An optical ferrule must stay pressed against a lens block through years of warming and cooling. This part does it, and is fitted by a straight push toward the board.

Datum: the joint between the two (x = 0, block positive) and the board's surface (z = 0).
- Ferrule: rear face at x −8, flange 7 wide, z 0.05 to 3.05. Fibres leave it at z 1.55 within y ±1.6.
- Block: front face at x 7.5, 9 wide, 3.5 high, upper edges rounded. On each flank a barb 2 wide and 0.3 proud, centred at x 3.75, has its ledge at z 0.8 facing the board. The moulding gate is on the front face, at y 0.
- Force along the fibres: 5 to 12 N, as near their axis as possible.
- Surroundings: shell at z 4.25 and y ±5.4; live copper on the board.
- Up to 85 °C. 200,000 a year.

Only 0.75 mm is free above the block, so a thin strip has to do the work: stainless spring steel 301, 0.2 mm thick, from a progressive die. Its flat back lies on the block and adds just 0.2 mm.

A leg at each end leans inward and presses at z = 1.37, within 0.2 mm of the fibre axis, then flares out to lead the clip on. Each leg is forked by a 3.6 mm gap that straddles the fibres at the rear and the block's gate at the front. The legs are bent 8° further than they sit, for an estimated 9 N, to be tested.

Two side jaws, 9.5 mm long, stiffen the back, which the legs would otherwise bow. Each has a 2.4 × 0.9 mm window that snaps over the barb, with 0.1 mm of play under the ledge. The jaws end 0.2 mm above the board, clear of its copper. Bend radii are 0.8 mm at the legs and 1.2 mm at the jaws, four and six thicknesses.

The part in CadQuery (millimetres):

```python
"""Ferrule clip. The legs press ferrule and lens block together on the fibres' axis; the side jaws snap over the block's barbs.

The origin is at the joint of the two, in the middle of the back's thickness: 3.6 above the board.
"""

from math import radians, sin, tan
import cadquery as cq

PLAY = 0.1
MT_L = 8
LENS_L = 7.5
LENS_W = 9
LENS_H = 3.5
BARB_W = 2
BARB_Z = 0.8
BARB_H = 0.7
CLIP_T, CLIP_R, CLIP_W, CLIP_FORK, CLIP_HOLE, CLIP_HOLE_X = 0.2, 0.8, 6.4, 3.6, 2, -2
CLIP_LEG, CLIP_LEAN, CLIP_LAND, FLARE_L, FLARE = 2.4, 10, 0.22, 0.8, 30
CLIP_Z = LENS_H + CLIP_T / 2
JAW_FROM, JAW_TO, JAW_L, JAW_R, JAW_WINDOW = -4, 5.5, 3.4, 1.2, (BARB_W + 0.4, BARB_H + 0.2)  # the long jaws keep the back straight
JAW_Y = (LENS_W + CLIP_T) / 2  # to the middle of the sheet
CREST_OFF = 0.06  # from the face that a leg presses to the corner of its middle line
LEG = [(CREST_OFF + CLIP_LEG * tan(radians(CLIP_LEAN)), 0), (CREST_OFF, -CLIP_LEG), (CREST_OFF + FLARE_L * tan(radians(FLARE)), -CLIP_LEG - FLARE_L)]
LEG_PATH = [*((-MT_L - x, z) for x, z in LEG[::-1]), *((LENS_L + x, z) for x, z in LEG)]
JAW_PATH = [(-JAW_Y, -JAW_L), (-JAW_Y, 0), (JAW_Y, 0), (JAW_Y, -JAW_L)]


def bent_sheet(workplane, path, r):
    """Draw the section of a sheet with this middle line and inner bend radius."""
    points = [cq.Vector(x, y) for x, y in path]
    for side in (points, points[::-1]):  # out along one face of the sheet, back along the other
        runs = [(b - a).normalized() for a, b in zip(side, side[1:])]
        bends = [(r + CLIP_T / 2) * tan(u.getAngle(v) / 2) for u, v in zip(runs, runs[1:])]
        trims = [0, *bends, 0]
        for i, run in enumerate(runs):
            out = cq.Vector(-run.y, run.x) * (CLIP_T / 2)
            start = side[i] + run * trims[i] + out
            end = side[i + 1] - run * trims[i + 1] + out
            if i:
                workplane = workplane.tangentArcPoint((start.x, start.y), relative=False)
            elif side is points:
                workplane = workplane.moveTo(start.x, start.y)
            else:
                workplane = workplane.lineTo(start.x, start.y)
            workplane = workplane.lineTo(end.x, end.y)
    return workplane.close()


root = (CLIP_R + CLIP_T / 2) * (1 + sin(radians(CLIP_LEAN))) + CLIP_LAND
legs = bent_sheet(cq.Workplane("XZ").workplane(offset=-CLIP_W / 2), LEG_PATH, CLIP_R).extrude(CLIP_W)
jaws = bent_sheet(cq.Workplane("YZ").workplane(offset=JAW_FROM), JAW_PATH, JAW_R).extrude(JAW_TO - JAW_FROM)
windows = (
    cq.Workplane("XY")
    .box(JAW_WINDOW[0], 2 * LENS_W, JAW_WINDOW[1], centered=(True, True, False))
    .edges("|Y")
    .fillet(0.1)
    .translate((LENS_L / 2, 0, BARB_Z - PLAY - CLIP_Z))
)
# the forks straddle the fibres, and the lens block's gate
forks = (
    cq.Workplane("XY", origin=(0, 0, -root - CLIP_Z))
    .pushPoints([(-MT_L, 0), (LENS_L, 0)])
    .box(CLIP_LEG, CLIP_FORK, CLIP_Z, centered=(True, True, False))
)
hole = cq.Workplane("XY", origin=(CLIP_HOLE_X, 0, -CLIP_T)).circle(CLIP_HOLE / 2).extrude(2 * CLIP_T)

result = legs.union(jaws).cut(windows).cut(forks).cut(hole)
```
